This shaft turns the drive roller of a food conveyor and carries a hollow-shaft gearmotor on one end. Positions are along its axis from the roller's middle.

- Roller: 412 mm long, closed at both ends by plugs with 25.1 mm bores, to be fixed to the shaft.
- Two flange bearings with 20 mm bores; their inner rings run from 222.3 to 253.3 mm on each side, with the balls at 235 mm, and must locate the shaft endways.
- Gearmotor: 20 mm hollow shaft from 268 to 334 mm on one side, driven through a 6 x 6 x 32 mm key.
- Torque 22 N m, 40 N m at peak. The belt pulls the roller with 800 N. The gearmotor's 7 kg hang on the shaft, and its torque stop adds up to 375 N at 265 mm.
- Wet, washed daily.
- 40 a year.

Bright 304 bar of 25 mm already fits the roller's plugs, so the middle stays as bought and only the two ends are turned, to 19.98 mm. The steps lie at 222.3 mm on each side and butt against the bearings' inner rings, which locates the shaft without collars.

The short end stops at 252 mm, just inside its bearing. The long end runs to 338 mm, through the whole gearbox.

Torque is the main load on the 20 mm end: 40 N m gives 25 MPa in the plain section. At the key it is 4 kN, which presses on a side 3 mm deep and 26 mm long with about 50 MPa. The keyway is centred at 301 mm, the middle of the gearbox. Bending adds less: the gearmotor's 375 N at 30 mm and 67 N at 66 mm from the balls give 16 N m, or 20 MPa. The belt's 400 N a side gives only 8 MPa.

CAD program (build123d, mm):

```python
"""Drive shaft."""

from build123d import *

WIDTH = 440
SIDE_Y = WIDTH / 2
SHAFT_D, JOURNAL_D, SHAFT_END, MOTOR_SHAFT_END = 25, 20, 252, 338
UNIT_RING = (2.3, 33.3)
GEARBOX_Y = 268
GEARBOX_W = 66
KEY_W, KEY_L, KEY_SEAT = 6, 32, 3.5  # DIN 6885 A


def section(*corners):
    """Half the section of a round piece, from corners (diameter, z) or (diameter, z, chamfer)."""
    spots = [Vector(c[0] / 2, c[1]) for c in corners]
    points = []
    for k, corner in enumerate(corners):
        sides = (spots[k - 1], spots[(k + 1) % len(spots)])
        points += [spots[k] + (side - spots[k]).normalized() * corner[2] for side in sides] if len(corner) > 2 else [spots[k]]
    with BuildSketch(Plane.XZ) as sketch:
        with BuildLine():
            Polyline(*points, close=True)
        make_face()
    return sketch.sketch


shoulder, d = SIDE_Y + UNIT_RING[0], JOURNAL_D - 0.02
with BuildPart() as shaft:
    revolve(section((0, -SHAFT_END), (d, -SHAFT_END, 1), (d, -shoulder), (SHAFT_D, -shoulder), (SHAFT_D, shoulder), (d, shoulder), (d, MOTOR_SHAFT_END, 1), (0, MOTOR_SHAFT_END)), Axis.Z)
    with BuildSketch(Plane.YZ.offset(JOURNAL_D / 2 - KEY_SEAT)):
        with Locations((0, GEARBOX_Y + GEARBOX_W / 2)):
            SlotOverall(KEY_L, KEY_W, rotation=90)
    extrude(amount=KEY_W, mode=Mode.SUBTRACT)

result = shaft.part
```
